- Job: close the long slot of a linear axis against metal dust while a carriage travels along it.
- Datum: middle of the axis. The slot is 63 mm wide and 790 mm long.
- Magnetic bands lie along both edges of the slot, 32.8 to 35.8 mm from the centreline, and must hold the part down.
- At each end a clamp 20 mm long presses on it, with M3 screws 401 mm from the middle, at 0 and ±25 mm across.
- The carriage's passage is 74 mm wide. Its rollers raise the part by 11 mm and lay it down again 60.1 mm each side of the carriage's middle; slopes are 15°, bends 85 mm radius at the crown and 60 mm at the feet.
- The bends travel with the carriage at up to 500 mm/s, two shifts a day.
- It must lie without slack. 200 a year.

The part must be magnetic, rust-resistant and springy. Cold-rolled 301 is all three, and slit coil with rounded edges needs only cutting to length and drilling.

Thickness follows from the tightest bend: 190,000 × 0.15 / (2 × 60) = 240 MPa at 0.15 mm. Twice the thickness would double this stress, which returns at every pass.

A width of 72 mm covers both magnetic bands and leaves 1 mm each side in the carriage. The ends lie 413 mm from the middle, under the clamps. The strip is flat when free; its working shape has the 11 mm arch, which takes up about 2.5 mm, so the flat length is 828.5 mm.

The six holes are 6 mm for M3 screws. That gives 1.5 mm of adjustment each way to draw the strip straight before clamping.

CAD program (build123d, mm):

```python
"""Dust strip X."""

import math
from collections import namedtuple
from build123d import *

Bed = namedtuple("Bed", "floor floor_y pad_top rail_seat gutter axis buffer_z slide nut_turn")
OPEN_BED = Bed(5, 27.5, 13.5, 12, 11, 30, 46, 100, 90)  # the nut's flats pass between the guide blocks
Bearing = namedtuple("Bearing", "bore outside width inner_ring")
Screw = namedtuple("Screw", "d lead nut_d nut_length flange flats circle bolt fixed floating seat key keyway lock_nut groove bed")
SCREW_16 = Screw(16, 10, 28, 57, 48, 40, 38, 5, Bearing(12, 28, 8, 17.1), Bearing(10, 26, 8, 15.1), 10, 3, 1.8, 19, 9.6, OPEN_BED)
Module = namedtuple("Module", "name length stroke carriage screw mounts clips limit_past")
X_MOUNTS = [-260, -100, 60, 220]  # clear of the motor
X_MODULE = Module("X", 790, 600, 45, SCREW_16, X_MOUNTS, 3, 5)
STRIP_W = 72
STRIP_T = 0.15  # slit coil with rounded edges
STRIP_RISE, CROWN_R, FOOT_R, STRIP_SLOPE = 11, 85, 60, 15  # its arch through the carriage
STRIP_TAIL, STRIP_HOLE = 18, 6  # under each clamp, where wide holes let it be laid slack-free
CLAMP_HOLE_X = 6
CLAMP_HOLES_Y = (-25, 0, 25)
STRIP_RAMP = (STRIP_RISE - (CROWN_R + FOOT_R) * (1 - math.cos(math.radians(STRIP_SLOPE)))) / math.sin(math.radians(STRIP_SLOPE))
PRESS_X = (CROWN_R + FOOT_R) * math.sin(math.radians(STRIP_SLOPE)) + STRIP_RAMP * math.cos(math.radians(STRIP_SLOPE))
HIGH = (Align.CENTER, Align.CENTER, Align.MAX)


def drilled(d, depth):
    Cylinder(d / 2, depth, align=HIGH, mode=Mode.SUBTRACT)


def on_top(z, points):
    return Locations(*[(x, y, z) for x, y in points])


def strip_holes(m):
    return [(way * (m.length / 2 + CLAMP_HOLE_X), y) for way in (-1, 1) for y in CLAMP_HOLES_Y]


m = X_MODULE

# Flat when free; it has here the elastic arch that the rollers give it
end, c, a = m.length / 2 + STRIP_TAIL, m.carriage, math.radians(STRIP_SLOPE)
with BuildPart() as strip:
    with BuildSketch(Plane.XZ):
        with BuildLine():
            for z in (0, STRIP_T):
                crown_r, foot_r = CROWN_R - STRIP_T / 2 + z, FOOT_R + STRIP_T / 2 - z
                crests = [(c + way * crown_r * math.sin(a), z + STRIP_RISE - crown_r * (1 - math.cos(a))) for way in (-1, 1)]
                ThreePointArc(crests[0], (c, z + STRIP_RISE), crests[1])
                for way, crest in zip((-1, 1), crests):
                    foot = (c + way * (PRESS_X - foot_r * math.sin(a)), z + foot_r * (1 - math.cos(a)))
                    Line(crest, foot)
                    TangentArc((c + way * PRESS_X, z), foot, tangent=(-way, 0))
                    Line((c + way * PRESS_X, z), (way * end, z))
            for way in (-1, 1):
                Line((way * end, 0), (way * end, STRIP_T))
        make_face()
    extrude(amount=STRIP_W / 2, both=True)
    with on_top(STRIP_T, strip_holes(m)):
        drilled(STRIP_HOLE, STRIP_T)

result = strip.part
```
